The fuse tube of a 15 kV outdoor cutout needs a removable top that clamps the fuse link, keeps the gas of a 10 kA break from escaping upward, and carries 100 A from the link to a sprung contact overhead. Heights are from the top of the tube's metal neck, which has an M22 x 1.5 outside thread 11 mm long: the link's 12.7 mm button stands 2.5 mm above it on a 19 mm washer, and the contact is a copper socket with a round mouth of 22 mm at 9 mm, 45° walls, and a 6 mm rivet head inside that hangs down to 12.4 mm. The part slides in sideways under a 20° ramp, is held in the socket with 96 N, must come out again when the tube is pulled by stick, and is unscrewed at each change of link; 30,000 are made a year.

One piece has to be nut, plug and moving contact. All of it but the spanner flats is round about one axis, so it is turned from bar. C360 brass cuts and threads freely, and silver keeps the sliding contact's resistance low.

**Top.** A dome of 16 mm radius rests on the socket's 22 mm mouth and stands 3.2 mm inside it. It meets the mouth at about 43° (sin⁻¹ 11/16), so it holds the tube shut, yet a pull lifts the contact instead of jamming. The flat crown would pass the rivet head by only 0.2 mm; a dimple 8 mm wide and 1 mm deep makes that 1.2 mm.

**Inside.** The floor is 14.5 mm deep and presses on the button before the neck can bottom. Current crosses there at 100 A / 127 mm² = 0.8 A/mm². A relief 3 mm long and 22.4 mm wide ends the thread.

**Outside.** The 29 mm diameter leaves 3.5 mm around the thread, or 2.5 mm at the flats. Two flats 27 mm apart take a spanner and stay outside the 22 mm contact ring.

The model, in FreeCAD:

```python
"""Cap. Its open lower rim is at z = 0, 12 mm below the top of the neck when screwed home."""

import math
import FreeCAD as App
import Part
from FreeCAD import Vector


def polar(length, angle, start=(0, 0)):
    return (start[0] + length * math.cos(math.radians(angle)), start[1] + length * math.sin(math.radians(angle)))


def walk(start, *legs):
    """The corners of a path whose legs are (length, angle)."""
    points = [start]
    for length, angle in legs:
        points.append(polar(length, angle, points[-1]))
    return points


HOOD_Z = 358
HOOD_T = 2
LEAF_T = 1.5
LEAF_RUN = walk((30, -LEAF_T / 2), (61, -30), (43, 0), (12, 20), (20, 40))  # middle line of the sprung contact; the cap slides in under its 20° ramp
LEAF_DROP = LEAF_RUN[0][1] - LEAF_RUN[1][1]
SOCKET_D, SOCKET_H = 13, 4.5
SOCKET_R = SOCKET_D / 2 + SOCKET_H
UPPER_Z = 254
NECK_TOP = 61
THREAD_D = 22
BUTTON_H = 2.5
CAP_D, CAP_EDGE, CAP_FLATS, CAP_DEPTH, RELIEF_D, RELIEF_W = 29, 0.5, 27, 14.5, 22.4, 3
CAP_Z = UPPER_Z + NECK_TOP + BUTTON_H - CAP_DEPTH
LEAF_Z = HOOD_Z - HOOD_T
DOME_R, CROWN_R = 16, 6  # the dome seats in the socket's mouth
DOME_Z = LEAF_Z - LEAF_DROP - LEAF_T - math.sqrt(DOME_R**2 - SOCKET_R**2) - CAP_Z
CAP_H, CROWN_H = (DOME_Z + math.sqrt(DOME_R**2 - r**2) for r in (CAP_D / 2, CROWN_R))
DIMPLE_D, DIMPLE_H = 8, 1  # keeps the cap off the guide rivet

r, thread, relief = CAP_D / 2, THREAD_D / 2, CAP_DEPTH - RELIEF_W
inside = [(0, CAP_DEPTH), (RELIEF_D / 2, CAP_DEPTH), (RELIEF_D / 2, relief), (thread, relief), (thread, 0)]
outline = [(CROWN_R, CROWN_H), (0, CROWN_H), *inside, (r - CAP_EDGE, 0), (r, CAP_EDGE), (r, CAP_H)]
points = [Vector(x, 0, z) for x, z in outline]
seat = Vector(SOCKET_R, 0, DOME_Z + math.sqrt(DOME_R**2 - SOCKET_R**2))
dome = Part.Arc(points[-1], seat, points[0]).toShape()
profile = Part.Face(Part.Wire(Part.makePolygon(points).Edges + [dome]))

cap = profile.revolve(Vector(0, 0, 0), Vector(0, 0, 1), 360)
cap = cap.cut(Part.makeCylinder(DIMPLE_D / 2, DIMPLE_H, Vector(0, 0, CROWN_H - DIMPLE_H)))
cap = cap.common(Part.makeBox(2 * CAP_D, CAP_FLATS, 2 * CAP_D, Vector(-CAP_D, -CAP_FLATS / 2, -CAP_D)))

result = cap.removeSplitter()
Part.show(result)
```
